A control box hangs out in front of a gantry's column. We need the level member that holds it away from the column.

Datum is the front face of a 150 x 150 x 10 mm plate bolted to the column. A 40 mm cable hole is in that plate's middle, and our member is welded on around it. At the other end it is welded to the rear face of a short upright post, 80 mm square, which lies 475 mm in front of the datum. The post has a 50 mm cable hole at the same height. One 10 mm control cable runs from hole to hole and should be protected from weld spatter.

The box and post weigh about 35 kg; allow another 1,000 N for someone leaning on it. 20 a year.

The cable has to run under cover, so the arm should be a tube, and then it can be the conduit too. A square hollow section, 80 x 80 x 4 mm, matches the post's width and leaves 72 mm inside, more than either cable hole.

About 1,350 N acts at the post's axis, 515 mm from the plate: 0.7 kN m. Bending is 700,000 / 27,800 mm³ = 25 MPa. S235 has ample strength, and the closed section keeps a wide box from twisting on its arm.

It is sawn square at both ends to 475 mm and has no holes. The 80 mm ends leave 35 mm of the root plate free on every side for its bolts and the weld.

The model, in CadQuery:

```python
"""Bracket arm, drawn upright: z = 0 is the root plate's front face, and z runs level and forward to the post."""

import cadquery as cq

# sections are (w, h, wall)
COLUMN = (250, 200, 8)
COLUMN_Y = (-350, 350, 2250)
DESK = (760, 600, 230)
DESK_Y = -1090
BRACKET = (80, 80, 4)
BRACKET_ROOT = (150, 150, 10)
POST_AT_Y = DESK_Y + DESK[2] / 2
BRACKET_L = COLUMN_Y[0] - COLUMN[1] / 2 - BRACKET_ROOT[2] - POST_AT_Y - BRACKET[0] / 2


def box_tube(section, length):
    w, h, wall = section
    outer = cq.Workplane("XY").rect(w, h).extrude(length).edges("|Z").fillet(2 * wall)
    bore = cq.Workplane("XY").rect(w - 2 * wall, h - 2 * wall).extrude(length).edges("|Z").fillet(wall)
    return outer.cut(bore)


arm = box_tube(BRACKET, BRACKET_L)

result = arm
```
